An angle encoder has to stand over the ankle pivot of a leg brace, in line with it. Datum is the pivot axis, with z from the leg-side face of the ankle head.

The head is a disc of 16 mm radius whose flat outer face is at z = 12, with its rim rounded by 1.5 mm. It has two M2.5 threads in its rim, straight ahead of and behind the pivot, at z = 9.8. From z = 3.35 to 7.65 it is slotted for the foot's stirrup, and a bar 5 mm thick, flush with its leg-side face, rises from it and reaches as far back as the rim; the ears must clear both stirrup and bar. The stirrup's head has a radius of 15.5 mm; its arm, 20 mm wide with 4 mm corners at the head, hangs down and swings 20 degrees forward of the line of the leg. The encoder has an M8 × 0.75 nose, 5 mm long, a 16 mm body and a 3 mm shaft. On that shaft sits a link, 4 mm thick and 9 mm wide, which hangs down between head and encoder and swings 20 degrees forward of the line of the leg. It must run free. Loads are knocks and cable pulls only. Four a year; sweat occurs.

The link decides the shape: it needs an open gap right over the pivot, so the part is a bridge on two feet. The gap is 5 mm high for the 4 mm link and 20 mm wide. At 20 degrees the link's edge reaches 7.3 mm from the middle, inside the 10 available.

The feet stand on the head's flat face. Ears reach down over its rim to z = 5.5, bored to a 16.05 mm radius, so the rim centres the encoder on the pivot. They overlap the slot's height, but the stirrup's head turns 0.55 mm inside their bore, and at 20 degrees its arm is still 0.5 mm from the front ear. The bar's face, at z = 5, lies 0.5 mm below the rear one. Two M2.5 screws pass through the ears from front and rear.

The bridge is 5 mm thick, the full length of the encoder's nose. The body is 44 × 14 mm, and its ends are stepped down to z = 14, where no height is needed.

With only knocks to bear, 6061 aluminium is enough, milled from solid and anodised against sweat.

The model, in FreeCAD:

```python
"""Encoder yoke."""

import FreeCAD as App
import Part
from FreeCAD import Vector

SLIP = 0.1
CLEAR = {2.5: 2.9, 3: 3.4, 4: 4.5, 5: 5.5}
ANKLE_R = 16
ANKLE_T = 12
SLOT_W = 4.3
SLOT_MIDDLE = 5.5  # from the leg-side face
SLOT_Z = SLOT_MIDDLE - SLOT_W / 2, SLOT_MIDDLE + SLOT_W / 2
YOKE_HALF, YOKE_W, YOKE_EAR, YOKE_GAP, YOKE_T, YOKE_SHOULDER, YOKE_STEP = 22, 14, 5.5, 5, 5, 10, (17, 14)
YOKE_Z, YOKE_SCREW_Z = ANKLE_T + YOKE_GAP, (SLOT_Z[1] + ANKLE_T) / 2
ENCODER_NOSE = 8


def slab(x0, x1, y0, y1, z0, z1):
    return Part.makeBox(x1 - x0, y1 - y0, z1 - z0, Vector(x0, y0, z0))


def yoke_outline():
    block = slab(-YOKE_HALF, YOKE_HALF, -YOKE_W / 2, YOKE_W / 2, YOKE_EAR, YOKE_Z + YOKE_T)
    return block.makeFillet(1, [e for e in block.Edges if e.BoundBox.ZLength > 1])


piece = yoke_outline()

# The cylinder's seam is turned to +Y, clear of the ears
ankle = Part.makeCylinder(ANKLE_R + SLIP / 2, ANKLE_T - YOKE_EAR, Vector(0, 0, YOKE_EAR))
ankle.rotate(Vector(0, 0, 0), Vector(0, 0, 1), 90)
piece = piece.cut(ankle)

piece = piece.cut(slab(-YOKE_SHOULDER, YOKE_SHOULDER, -YOKE_W, YOKE_W, ANKLE_T, YOKE_Z))
for x0, x1 in ((-2 * YOKE_HALF, -YOKE_STEP[0]), (YOKE_STEP[0], 2 * YOKE_HALF)):
    piece = piece.cut(slab(x0, x1, -YOKE_W, YOKE_W, YOKE_STEP[1], YOKE_Z + YOKE_T))

piece = piece.cut(Part.makeCylinder(ENCODER_NOSE / 2, YOKE_T, Vector(0, 0, YOKE_Z)))
for side in (-1, 1):
    piece = piece.cut(Part.makeCylinder(
        CLEAR[2.5] / 2,
        YOKE_HALF - YOKE_SHOULDER,
        Vector(side * YOKE_HALF, 0, YOKE_SCREW_Z),
        Vector(-side, 0, 0),
    ))

result = piece.removeSplitter()
Part.show(result)
```
